One small pinion is to serve all four geared motors of this type in a cleaning robot: two drive wheels and two side brushes. That makes 600,000 a year.

Count from the motor's mounting face. The shaft is Ø2 and ends at 10 mm; from 3.4 mm on it has a flat, 0.7 mm from the axis. The pinion meshes with a 44-tooth wheel at 14 mm centre distance, whose teeth lie between 3.0 and 6.5 mm, and in the other drive with a 52-tooth wheel at 16 mm, between 4.4 and 7.3 mm. Both wheels are PA6, module 0.5, 20°, with a profile shift of −0.35.

It turns at up to 5,200 rpm in light grease. A stalled wheel loads it with about 15 mN m. It must stay on the shaft without a screw.

Both centre distances call for 12 teeth. So few would be undercut at 20°, so the profile is shifted by +0.35, which also matches the wheels.

I mould it in acetal: it runs well against PA6, and cutting 600,000 metal pinions a year would cost more for strength that isn't needed. At 15 mN m the tooth force is 5 N, and over the 3.1 mm in mesh in the wheel drive, the stress is 5 / (3.1 × 0.5 × 0.3) = 11 MPa.

The width is 4.5 mm. Starting where the flat begins, it reaches 7.9 mm from the motor's face and covers the farther wheel completely.

The bore is 1.94 mm with a matching flat. The press fit holds the pinion along the shaft, and the flat carries the torque. About 1.6 mm remains between bore and tooth root.

The model, in build123d:

```python
"""Motor pinion. Its end toward the motor lies on z = 0, which is 3.4 mm from the motor's mounting face."""

import math
from build123d import *

DRAFT = 1
BACKLASH = 0.08  # taken off each tooth, in modules
WHEEL_STAGES = [(0.5, 12, 44, 0.35), (0.6, 12, 56, 0.35), (0.8, 14, 50, 0.3)]  # module, pinion, wheel, shift
PINION_W = 4.5


def cos(a):
    return math.cos(math.radians(a))


def tan(a):
    return math.tan(math.radians(a))


def rect(x0, x1, y0, y1, r=0):
    with BuildSketch() as sketch:
        with Locations(((x0 + x1) / 2, (y0 + y1) / 2)):
            Rectangle(abs(x1 - x0), abs(y1 - y0))
        if r:
            fillet(sketch.vertices(), r)
    return sketch.face()


def outline(*points):
    """A closed outline through the points; a point in square brackets is the middle of an arc."""
    edges, ring = [], [*points, points[0]]
    for k, (a, b) in enumerate(zip(ring, ring[1:])):
        if isinstance(b, list):
            edges.append(Edge.make_three_point_arc(a, tuple(b), ring[k + 2]))
        elif not isinstance(a, list):
            edges.append(Edge.make_line(a, b))
    face = Face(Wire(edges))
    return face if face.normal_at().Z > 0 else -face


def teeth(stage, driven):
    """Involute teeth, 20 degrees, of a stage's pinion or wheel. A pinion has a tooth on the x axis, a wheel a gap."""
    module, count, shift = stage[0], stage[1 + driven], stage[3] * (-1 if driven else 1)
    base = module * count / 2 * cos(20)
    root, tip = module * (count / 2 - 1.25 + shift), module * (count / 2 + shift + (0.85 if shift > 0 else 1))

    def half(r):
        slope = math.acos(min(base / r, 1))
        return (math.pi / 2 + 2 * shift * tan(20) - BACKLASH) / count + tan(20) - math.radians(20) - math.tan(slope) + slope

    points = []
    for k in range(count):
        middle = (k + driven / 2) * math.tau / count
        for way, radii in ((-1, (root, (max(root, base) + tip) / 2, tip)), (1, (tip, (max(root, base) + tip) / 2, root))):
            a, b, c = ((r * math.cos(middle + way * half(r)), r * math.sin(middle + way * half(r))) for r in radii)
            points += [a, list(b), c]
    return outline(*points)


def straight(face, z0, z1):
    return Solid.extrude(face.moved(Pos(0, 0, z0)), (0, 0, z1 - z0))


def peg(x, y, d, z0, z1, angle=DRAFT):
    """A round boss or hole of diameter d at z0."""
    plane, height = Plane((x, y, z0), z_dir=(0, 0, z1 - z0)), abs(z1 - z0)
    return Solid.make_cone(d / 2, d / 2 - height * tan(angle), height, plane) if angle else Solid.make_cylinder(d / 2, height, plane)


def bore(x, y, d, z0, z1):
    return peg(x, y, d, z0, z1, 0)


def box(x0, x1, y0, y1, z0, z1):
    return straight(rect(x0, x1, y0, y1), z0, z1)


def cut(*features):
    add([solid for feature in features for solid in feature.solids()], mode=Mode.SUBTRACT)


def flatted(d, z0, z1):
    """A length of a motor's shaft, with its flat."""
    return bore(0, 0, d, z0, z1) - box(0.35 * d, d, -d, d, z0, z1)


with BuildPart() as pinion:
    extrude(teeth(WHEEL_STAGES[0], False), PINION_W)
    cut(flatted(1.94, 0, PINION_W))  # tight on a shaft of 2

result = pinion.part
```
